In a three-axis camera gimbal this arm links the yaw motor above to the roll motor behind the camera. From the crossing of both axes (y aft, z up, mm), the yaw rotor, 16 across in a 17.6 motor, sits at z 33 on three M1.6 screws at radius 3.9, one of them forward. The roll stator, 17.6 across, bears at y 26 on three at radius 5.6, one straight below. Camera and fork turn ahead of the roll motor and sweep up to z 29.5. Yaw ends at ±100° on two 2.6 pins at (±11.7, -4.5), which hang from a plate at z 41 down to 38; roll ends at ±45° on fork lugs that start 11.5 either side of the axis and are 4.6 high. Leads, with a plug 3 wide, pass from one 4 mm hollow shaft to the other. The motors give 0.02 N m, and the arm carries 0.12 kg; 20,000 a year.

The picture is only as steady as this elbow, and two motor seats must stay square to each other. I cast it in A380 aluminium with walls of 1.1 to 1.9 mm round the motors, drill the screw holes in a jig and paint it with both motor seats and their bores masked: the roll stator has only 0.05 mm all round, which a coat of paint can fill.

A drum of 21.6 mm surrounds the yaw motor and one of 20.4 mm the roll motor, both on 1.5 mm seats. The elbow between them has its underside at z 30, just above the sweep of the camera.

The stops are cast in. A lug 2.4 mm wide behind the yaw drum meets the pins. The elbow is 13.2 mm wide, so its flanks meet the fork's lugs at 45° of roll.

The leads lie in a channel 3.2 mm wide and 3.1 deep along the inside of the elbow, wide enough for the plug, with a rebate for a flush cover. A ridge on the roll drum makes room for them over the motor. Two slides form the roll drum and the upright face with its channel.

The model, in build123d:

```python
"""Yaw arm. The yaw and roll axes cross at (0, -76, 34); y aft, z up."""

import math
from functools import cache
from build123d import *

GAP = 0.1
SMALL_CLEAR = 1.9
YAW_Y = -76
GIMBAL_Z = 34
GIMBAL_MOTOR_D = 17.6
GIMBAL_ROTOR_T = 5
GIMBAL_STATOR_T = 3
ROTOR_BOLT_R, STATOR_BOLT_R, HOLLOW_SHAFT, BOLT_WELL = 3.9, 5.6, 4, 11.6  # the small plugs of the leads pass through the shafts
GIMBAL_MOTOR_T = GIMBAL_ROTOR_T + GIMBAL_STATOR_T
DRUM_D, YAW_DRUM_D, CAST_WALL = 20.4, 21.6, 1.5
YAW_PIN_R = 12.5
YAW_LUG = 2.4
SKIN, ELBOW_WAY, ELBOW_REBATE, ELBOW_GUSSET, ELBOW_TOP, DRUM_WAY = 0.8, (1.6, 3.1), 3, 6, 68.4, (7, 11.1)  # way: half width and depth; in the drum, from and to radius
YAW_ARM_Z, YAW_SEAT = 64, 67  # over the corners of the head, however it is pitched and rolled
CARRIER_Z = YAW_SEAT + GIMBAL_MOTOR_T
ROLL_SEAT = -58
ROLL_DRUM_END = ROLL_SEAT + GIMBAL_MOTOR_T + CAST_WALL + 1.3
ALONG = {"x": Plane.YZ, "y": Plane.XZ, "z": Plane.XY}  # an outline across x is drawn in (y, z), across y in (x, z)


def tan(degrees):
    return math.tan(math.radians(degrees))


def polar(r, degrees):
    return r * math.cos(math.radians(degrees)), r * math.sin(math.radians(degrees))


def plane(axis, at):
    return ALONG[axis].offset(-at if axis == "y" else at)


def outline(points, inset=0.0):
    """A closed wire through corners (u, v) or (u, v, radius), drawn inset further in."""
    p, n = [Vector(q[0], q[1]) for q in points], len(points)
    hand = math.copysign(1, sum(p[k - 1].cross(p[k]).Z for k in range(n)))
    corners = []
    for k in range(n):
        a, b = (p[k] - p[k - 1]).normalized(), (p[(k + 1) % n] - p[k]).normalized()
        turn, middle = math.atan2(a.cross(b).Z, a.dot(b)), (a + b).normalized()
        at = p[k] + Vector(-middle.Y, middle.X) * (hand * inset / math.cos(turn / 2))
        r = max(points[k][2] - inset * math.copysign(1, turn * hand), 0.1) if len(points[k]) > 2 and points[k][2] else 0
        leg = r * abs(math.tan(turn / 2))
        corners.append((at - a * leg, at + (b - a).normalized() * (r / math.cos(turn / 2) - r), at + b * leg) if r else (at, None, at))
    edges = []
    for (start, crown, end), following in zip(corners, corners[1:] + corners[:1]):
        edges += [Edge.make_three_point_arc(start, crown, end)] if crown else []
        edges += [Edge.make_line(end, following[0])] if (end - following[0]).length > 1e-6 else []
    return Wire(edges)


def prism(points, a, b, draft=0.0, axis="z", inset=0.0):
    """An outline extruded from a to b along an axis; it narrows toward b by the draft."""
    first = plane(axis, a) * outline(points, inset)
    if not draft:
        return Solid.extrude(Face(first), plane(axis, b).origin - plane(axis, a).origin)
    return Solid.make_loft([first, plane(axis, b) * outline(points, inset + abs(b - a) * tan(draft))], ruled=True)


def rect(u0, u1, v0, v1, r=0.0):
    return [(u0, v0, r), (u1, v0, r), (u1, v1, r), (u0, v1, r)]


def block(x0, x1, y0, y1, z0, z1, r=0.0, draft=0.0):
    return prism(rect(x0, x1, y0, y1, r), z0, z1, draft)


def peg(u, v, a, b, d, draft=0.0, axis="z"):
    """A round boss or hole from a, where it is d across, to b."""
    start, way = plane(axis, a).from_local_coords((u, v)), (plane(axis, b).origin - plane(axis, a).origin).normalized()
    base = Plane(start, Vector(1, 1, 1).cross(way).cross(way), way)
    return Solid.make_cone(d / 2, d / 2 - abs(b - a) * tan(draft), abs(b - a), base) if draft else Solid.make_cylinder(d / 2, abs(b - a), base)


def both(*shapes):
    return [*shapes, *(s.mirror(Plane.YZ) for s in shapes)]


def join(*shapes):
    add(list(shapes))


def cut(*shapes):
    add(list(shapes), mode=Mode.SUBTRACT)


ROTOR_BOLTS, STATOR_BOLTS = ([polar(r, a) for a in (90, 210, 330)] for r in (ROTOR_BOLT_R, STATOR_BOLT_R))
YAW_MOTOR = Location((0, YAW_Y, YAW_SEAT), (0, 0, 180))
ROLL_MOTOR = Location(Plane((0, ROLL_SEAT, GIMBAL_Z), (1, 0, 0), (0, 1, 0)))


def motor_holes(motor, bolts, z0, z1):
    """Screw holes and the way for the leads in a seat of a gimbal motor."""
    return [motor * peg(x, y, z0, z1, d) for x, y, d in ((0, 0, HOLLOW_SHAFT), *((*b, SMALL_CLEAR) for b in bolts))]


DRUM_MOUTH = ROLL_SEAT + 0.5
ELBOW_FACE = [(DRUM_MOUTH - 0.4 - ELBOW_GUSSET, YAW_ARM_Z, 2), (DRUM_MOUTH - 0.4, YAW_ARM_Z - ELBOW_GUSSET, 2), (DRUM_MOUTH, GIMBAL_Z + 6)]  # its lower and front face


def under_elbow(front):
    return [(front, YAW_ARM_Z), *ELBOW_FACE, (front, GIMBAL_Z + 6)]


def elbow_layer(half, depth, front, low, draft=0.0):
    """All within a depth of the elbow's face, from a place under the yaw motor down to a height; it widens outward by the draft."""
    face = under_elbow(front + depth)
    layer = prism(face, -half, half, axis="x", inset=-depth)
    if draft:
        layer = layer.fuse(*both(prism(face, half, half + depth * tan(draft), 90 - draft, "x", -depth)))
    return layer & block(-9, 9, -90, -40, low, 80)


def elbow_ways(grow=0.0):
    """The channel from the yaw shaft down the elbow, and the rebate for its cover."""
    half, depth = ELBOW_WAY
    return [elbow_layer(half + grow, depth + grow, YAW_Y - HOLLOW_SHAFT / 2 + GAP - grow, GIMBAL_Z + 8, 3), elbow_layer(ELBOW_REBATE + grow, SKIN + 0.05 + grow, YAW_Y + 4, GIMBAL_Z + DRUM_D / 2 + 0.2 - grow)]


def drum_way(grow=0.0):
    """The channel's last stretch, over the roll motor and through its seat."""
    half = ELBOW_WAY[0] + 0.25
    return prism(rect(-half, half, GIMBAL_Z + DRUM_WAY[0], GIMBAL_Z + DRUM_WAY[1]), DRUM_MOUTH - 0.5, ROLL_SEAT + GIMBAL_MOTOR_T + CAST_WALL + GAP, 1.8, "y", -grow)


def yaw_pockets():
    """For the yaw motor, and for the heads of its screws."""
    return [peg(0, YAW_Y, YAW_SEAT, CARRIER_Z, GIMBAL_MOTOR_D, -2.5), peg(0, YAW_Y, YAW_SEAT - CAST_WALL, 55, BOLT_WELL, -3)]


@cache
def yaw_arm_casting():
    mouth, seat, knee = DRUM_MOUTH, ROLL_SEAT + GIMBAL_MOTOR_T, ROLL_SEAT + 5.4
    with BuildPart() as p:
        join(peg(0, YAW_Y, YAW_ARM_Z, CARRIER_Z - 0.8, YAW_DRUM_D, 1.5), peg(0, GIMBAL_Z, mouth, ROLL_DRUM_END, DRUM_D, axis="y"))
        elbow = [(YAW_Y + 6, YAW_ARM_Z), *ELBOW_FACE, (knee + 0.6, GIMBAL_Z + 6), (knee, ELBOW_TOP, 7), (YAW_Y + 6, ELBOW_TOP)]
        join(prism(elbow, -8, 8, axis="x") & block(-6.6, 6.6, -90, -40, GIMBAL_Z + 5, ELBOW_TOP + 1, draft=1.5))
        join(block(-YAW_LUG / 2, YAW_LUG / 2, YAW_Y + 9.8, YAW_Y + YAW_PIN_R + 1.3, YAW_SEAT - 0.1, CARRIER_Z - 1, draft=1))
        join(block(-3.2, 3.2, knee - 1, ROLL_DRUM_END - 0.02, GIMBAL_Z + 9.2, GIMBAL_Z + DRUM_WAY[1] + 1.1, 0.8, 2))  # ridge over the leads
        cut(*yaw_pockets())
        cut(peg(0, GIMBAL_Z, seat, mouth - 1, GIMBAL_MOTOR_D + GAP, -1.8, "y"), peg(0, GIMBAL_Z, seat + CAST_WALL, ROLL_DRUM_END + 1, 18, axis="y"))
        cut(*elbow_ways(), drum_way())
    return p.part


@cache
def make_yaw_arm():
    with BuildPart() as p:
        add(yaw_arm_casting())
        cut(*motor_holes(YAW_MOTOR, ROTOR_BOLTS, -3, 1)[1:], *motor_holes(ROLL_MOTOR, STATOR_BOLTS, GIMBAL_MOTOR_T - 1, GIMBAL_MOTOR_T + 2))
    return p.part


result = make_yaw_arm()
```
